One gear drives the sweeping roller of a robot vacuum at 700 rpm, 100,000 robots a year. It meshes with an acetal pinion of 12 teeth, module 0.6, 20 degrees, profile shift +0.3, whose axis is 12.6 mm away and which must turn 2.5 times as fast. The gear sits on the roller's journal, a 4.2 mm round with a flat 1.5 mm from its centre. From the start of that seat the journal is 4.6 mm long, and a flange on the pinion begins at 5 mm. Rated torque is 0.045 N m, with 0.2 N m when a rug jams the roller. Some dust gets in, and customers pull the roller out often, so the gear has to stay on it by itself.

A ratio of 2.5 means 30 teeth, and at 12.6 mm a shift of -0.3 balances the pinion's. I mould the gear in PA6, because it wears less against an acetal pinion than acetal would.

The width is 4.6 mm, the full seat, 0.4 mm short of the flange. In a jam the teeth carry 0.2 / 0.009 = 22 N. The shift and the backlash thin each tooth to 0.88 mm at a sharp root, and a load at the tip acts 1.16 mm above that, so the form factor would be only about 0.19 and the stress 22 / (4.6 x 0.6 x 0.19) = 42 MPa. Moist PA6 yields at about 45 MPa, and sharp corners raise the stress further, so a jam could strain such roots past yield. I therefore round them to a radius of 0.2 mm. The weakest section is then 0.91 mm thick and 1.04 mm below the load, so the form factor is about 0.22 and the stress 22 / (4.6 x 0.6 x 0.22) = 36 MPa, acceptable for short peaks. The radius stays clear of the pinion's tips.

The bore copies the flatted journal but is 0.06 mm smaller in diameter, so the gear presses on and the flat takes the torque. A ring-shaped pocket, 2.4 mm deep between 8.6 and 13 mm diameter, evens out the wall thickness so that the teeth shrink round. The larger gear also carries the 0.1 mm of backlash.

CAD program (FreeCAD, mm):

```python
"""Roller gear."""

import FreeCAD as App
import Part
from FreeCAD import Vector
from math import acos, cos, degrees, hypot, pi, radians, sin, tan


def polar(r, angle):
    return Vector(r * cos(radians(angle)), r * sin(radians(angle)), 0)


PRESS = 0.06
MODULE = 0.6
SHIFT = 0.3
BACKLASH = 0.1
ROLLER_TEETH = 30
ROLLER_SEAT = (4.2, 1.5)
ROOT_R = 0.2  # rounds the tooth roots, which a jam would overstrain if they were sharp
HEIGHT = 4.6


def flatted(d, flat, height):
    """A round with one flat, for a drive."""
    beyond = Part.makeBox(d - flat, 2 * d, height, Vector(flat, -d, 0))
    return Part.makeCylinder(d / 2, height).cut(beyond)


def gear_outline(module, teeth, shift):
    """Involute teeth of 20 degrees, the first on +x; the larger wheel of a pair carries the backlash."""
    pitch, pressure = module * teeth / 2, radians(20)
    base, tip, root = pitch * cos(pressure), pitch + module * (0.9 + shift), pitch - module * (1.2 - shift)
    thick = module * (pi / 2 + 2 * shift * tan(pressure)) - BACKLASH

    def involute(a):
        return tan(a) - a

    def half(r):
        return degrees(thick / 2 / pitch + involute(pressure) - involute(acos(min(base / r, 1))))

    flank = (base, (base + tip) / 2, tip)
    edges = []
    for k in range(teeth):
        at, following = k * 360 / teeth, (k + 1) * 360 / teeth
        rising = [polar(r, at - half(r)) for r in flank]
        falling = [polar(r, at + half(r)) for r in reversed(flank)]
        foot = polar(root, at + half(root))
        edges += [
            Part.LineSegment(polar(root, at - half(root)), rising[0]).toShape(),
            Part.Arc(*rising).toShape(),
            Part.LineSegment(rising[-1], falling[0]).toShape(),
            Part.Arc(*falling).toShape(),
            Part.LineSegment(falling[-1], foot).toShape(),
            Part.LineSegment(foot, polar(root, following - half(root))).toShape(),
        ]
    return Part.Face(Part.Wire(edges))


def make_roller_gear():
    root = MODULE * (ROLLER_TEETH / 2 - 1.2 - SHIFT)
    gear = gear_outline(MODULE, ROLLER_TEETH, -SHIFT).extrude(Vector(0, 0, HEIGHT))
    corners = [
        e for e in gear.Edges
        if abs(e.CenterOfMass.z - HEIGHT / 2) < 0.01
        and hypot(e.CenterOfMass.x, e.CenterOfMass.y) < root + 0.1
    ]
    gear = gear.makeFillet(ROOT_R, corners)
    recess = Part.makeCylinder(13 / 2, 2.4).cut(Part.makeCylinder(8.6 / 2, 2.4))
    gear = gear.cut(recess)
    return gear.cut(flatted(ROLLER_SEAT[0] - PRESS, ROLLER_SEAT[1], HEIGHT))


result = make_roller_gear()
Part.show(result)
```
